Please design the front end of a servo motor: it bolts the motor to a machine and holds the main bearing. All depths are behind the mounting face.

- Machine: 114.3 mm pilot, 3.2 mm high; four M12 screws on a 200 mm circle, on the diagonals of a 180 mm square.
- Frame: front face at 20 mm, 158 mm H6 bore, M10 threads 25 mm deep, seen from the front 46 mm to the right of the axis and 79.5 mm above it, and at each quarter turn from there.
- Bearing: 85 mm outside, 19 mm wide, front face at 12 mm. A ring behind it, 105 mm across, is pulled forward by four M5 screws on a 94 mm circle, on the diagonals, and must clamp the bearing.
- Bearing cover: 106.8 mm across, seated at 5 mm, with a 70 mm boss reaching to 9.5 mm.

The bearing brings 2.5 kN radially and 745 N of thrust forwards. Coolant splashes the frame joint. We need 6,000 a year.

The bearing seat and the pilot decide the process. They need sound metal in a plate 18 mm thick, so I choose A356, gravity die-cast, with 1.5 mm of stock on the turned faces.

The bearing seat and the 158 mm spigot both open to the rear, so they can be turned in one chucking and run true to each other. The seat ends in a 7 mm thick shoulder, which takes the thrust. The hub stops at 30.7 mm, so the bearing stands 0.3 mm proud and the ring clamps it, not the hub.

The spigot is 9 mm long and carries an O-ring groove 1.55 mm deep, which squeezes a 2 mm cord by about a fifth.

Between hub and spigot the casting is hollowed to a web 13 mm thick at its thinnest, with eight ribs. That saves weight and evens out the walls.

The M10 heads sink into counterbores 11.5 mm deep, clear of the machine, with 8.5 mm of metal under them.

The model, in CadQuery:

```python
"""Front flange. z = 0 is the mounting face and z runs forward, toward the machine, so depths behind the face are negative."""

import math
import cadquery as cq

FLANGE_W, FLANGE_CORNER, FLANGE_T, FLANGE_DRAFT = 180, 30, 18, 1
PILOT_D, PILOT_H = 114.3, 3.2  # NEMA 4.5 inch pilot
MOUNT_PCD, MOUNT_D = 200, 13.5  # for four M12 bolts
RELIEF_RADII, RELIEF_DEPTH = (62.5, 79), 1
LAND_R, LAND_PAD_R, LAND_PAD_Y = 87, 9.5, 78
RECESS_D, RECESS_Z = 107, -5
SHOULDER_D, HUB_R, HUB_Z = 77, 53, -30.7
WEB_Z, FLANGE_RIBS, FLANGE_RIB_W, FLANGE_RIB_Z = -14, 8, 5, -22
FRONT_SPIGOT_IN, FRONT_SPIGOT_Z = 73, -29
BOLT_X = 46
BOLT_Y = 79.5
BOLT_HOLE = 11
BOLT_BORE_D, BOLT_BORE_DEPTH = 18, 11.5
LEAD_IN = 0.5  # chamfer of bores and spigots
GRAVITY_STOCK = 1.5
CAP_SCREW_R = 47
CAP_SCREW_HOLE = 5.5
FRAME_FRONT = -20
FRONT_BORE = 158
ORING_DEPTH = 1.55
ORING_SLOT = 2.7
FRONT_ORING_Z = -22.8
FRONT_BEARING, FRONT_BEARING_Z = (45, 85, 19), -12  # 6209


def polar(r, angle):
    return r * math.cos(math.radians(angle)), r * math.sin(math.radians(angle))


def turned(point, angle):
    c, s = polar(1, angle)
    return point[0] * c - point[1] * s, point[0] * s + point[1] * c


def lean(height, angle):
    """How far a drafted wall moves over its height."""
    return height * math.tan(math.radians(angle))


BOLTS = [turned((BOLT_X, BOLT_Y), 90 * k) for k in range(4)]
MOUNT_HOLES = [polar(MOUNT_PCD / 2, 45 + 90 * k) for k in range(4)]
CAP_SCREWS = [polar(CAP_SCREW_R, 45 + 90 * k) for k in range(4)]


def outline(points):
    """A sketch from its corners, whichever way round they run; a corner's third number is its radius."""
    area = sum(a[0] * b[1] - a[1] * b[0] for a, b in zip(points, points[1:] + points[:1]))
    corners = [p[:2] for p in (points if area > 0 else points[::-1])]
    sketch = cq.Sketch().polygon(corners + corners[:1])
    for x, y, radius in (p for p in points if len(p) == 3):
        sketch = sketch.vertices(cq.selectors.NearestToPointSelector((x, y, 0))).fillet(radius).reset()
    return sketch


def revolved(points):
    """Half a section in (radius, z), revolved about z."""
    return cq.Workplane("XZ").placeSketch(outline(points)).revolve(360, (0, 0, 0), (0, 1, 0))


def level(z):
    return cq.Workplane("XY", origin=(0, 0, z))


def spigot(r, root, end, groove):
    """From its root to its end: a spigot with an O-ring groove and a lead-in."""
    way = math.copysign(1, end - root)
    near, far = groove - way * ORING_SLOT / 2, groove + way * ORING_SLOT / 2
    return [(r, root), (r, near), (r - ORING_DEPTH, near), (r - ORING_DEPTH, far), (r, far), (r, end - way * LEAD_IN), (r - LEAD_IN, end)]


FRONT_SPIGOT = spigot(FRONT_BORE / 2, FRAME_FRONT, FRONT_SPIGOT_Z, FRONT_ORING_Z)
FRONT_SEAT = [(FRONT_BEARING[1] / 2 + LEAD_IN, HUB_Z), (FRONT_BEARING[1] / 2, HUB_Z + LEAD_IN), (FRONT_BEARING[1] / 2, FRONT_BEARING_Z),
              (SHOULDER_D / 2, FRONT_BEARING_Z), (SHOULDER_D / 2, RECESS_Z)]
PILOT = [(PILOT_D / 2 - LEAD_IN, PILOT_H), (PILOT_D / 2, PILOT_H - LEAD_IN), (PILOT_D / 2, 0)]
RECESS = [(RECESS_D / 2 + 0.3, PILOT_H), (RECESS_D / 2, PILOT_H - 0.3), (RECESS_D / 2, RECESS_Z)]


def flange_casting():
    s, (inner, outer) = GRAVITY_STOCK, RELIEF_RADII
    width = FLANGE_W + 2 * lean(s, FLANGE_DRAFT)
    plate = (
        level(s)
        .placeSketch(cq.Sketch().rect(width, width).vertices().fillet(FLANGE_CORNER))
        .extrude(-FLANGE_T - s, taper=FLANGE_DRAFT)
        .faces("<Z").edges().fillet(1)
    )
    # land and bolt pads
    land_h = FRAME_FRONT + FLANGE_T - s
    land = level(-FLANGE_T).circle(LAND_R).extrude(land_h, taper=3)
    pads = (
        level(-FLANGE_T)
        .pushPoints([turned((BOLT_X, LAND_PAD_Y), 90 * k) for k in range(4)])
        .circle(LAND_PAD_R)
        .extrude(land_h, taper=3)
    )
    r = FRONT_BORE / 2 + s
    body = revolved([(0, PILOT_H + s), (PILOT_D / 2 + s - 0.2, PILOT_H + s), (PILOT_D / 2 + s, s, 1.5), (inner - 0.5, s), (r + 3, FRAME_FRONT - s),
                     (r + 0.2, FRAME_FRONT - s, 1.5), (r - 0.1, FRONT_SPIGOT_Z - s), (HUB_R, FRONT_SPIGOT_Z - s), (HUB_R - 0.2, HUB_Z - s), (0, HUB_Z - s)])
    ribs = (
        level(WEB_Z)
        .polarArray((HUB_R + FRONT_SPIGOT_IN) / 2, 0, 360, FLANGE_RIBS)
        .rect(FRONT_SPIGOT_IN - HUB_R + 6, FLANGE_RIB_W)
        .extrude(FLANGE_RIB_Z - WEB_Z, taper=3)
    )
    pocket = revolved([(HUB_R - 0.2, HUB_Z - s), (HUB_R + 0.7, WEB_Z, 3), (FRONT_SPIGOT_IN - 0.6, WEB_Z, 3), (FRONT_SPIGOT_IN + 0.2, HUB_Z - s)]).cut(ribs)
    r, seat = SHOULDER_D / 2 - s, FRONT_BEARING[1] / 2 - s
    bore = revolved([(0, PILOT_H + s), (RECESS_D / 2 - s + 0.2, PILOT_H + s), (RECESS_D / 2 - s - 0.2, RECESS_Z + s, 1.5), (r, RECESS_Z + s), (r + 0.4, FRONT_BEARING_Z - s),
                     (seat - 0.4, FRONT_BEARING_Z - s, 1.5), (seat + 0.4, HUB_Z - s), (0, HUB_Z - s)])
    relief = revolved([(inner - 0.2, s), (inner, -RELIEF_DEPTH, 1.5), (outer, -RELIEF_DEPTH, 1.5), (outer + 0.2, s)])
    return plate.union(land.union(pads)).union(body).cut(pocket).cut(bore).cut(relief)


far, back, front = FLANGE_W, HUB_Z - 5, PILOT_H + 5
machining = revolved([(far, 0), *PILOT[::-1], *RECESS, *FRONT_SEAT[::-1], (HUB_R + 5, HUB_Z), (HUB_R + 5, FRONT_SPIGOT_Z), *FRONT_SPIGOT[::-1],
                      (far, FRAME_FRONT), (far, back), (0, back), (0, front), (far, front)])
flange = cq.Workplane("XY").add(flange_casting().cut(machining).val())
flange = flange.pushPoints(MOUNT_HOLES).hole(MOUNT_D, FLANGE_T + 1)
flange = flange.pushPoints(BOLTS).cboreHole(BOLT_HOLE, BOLT_BORE_D, BOLT_BORE_DEPTH, -FRAME_FRONT)
flange = flange.pushPoints(CAP_SCREWS).hole(CAP_SCREW_HOLE, -HUB_Z)

result = flange
```
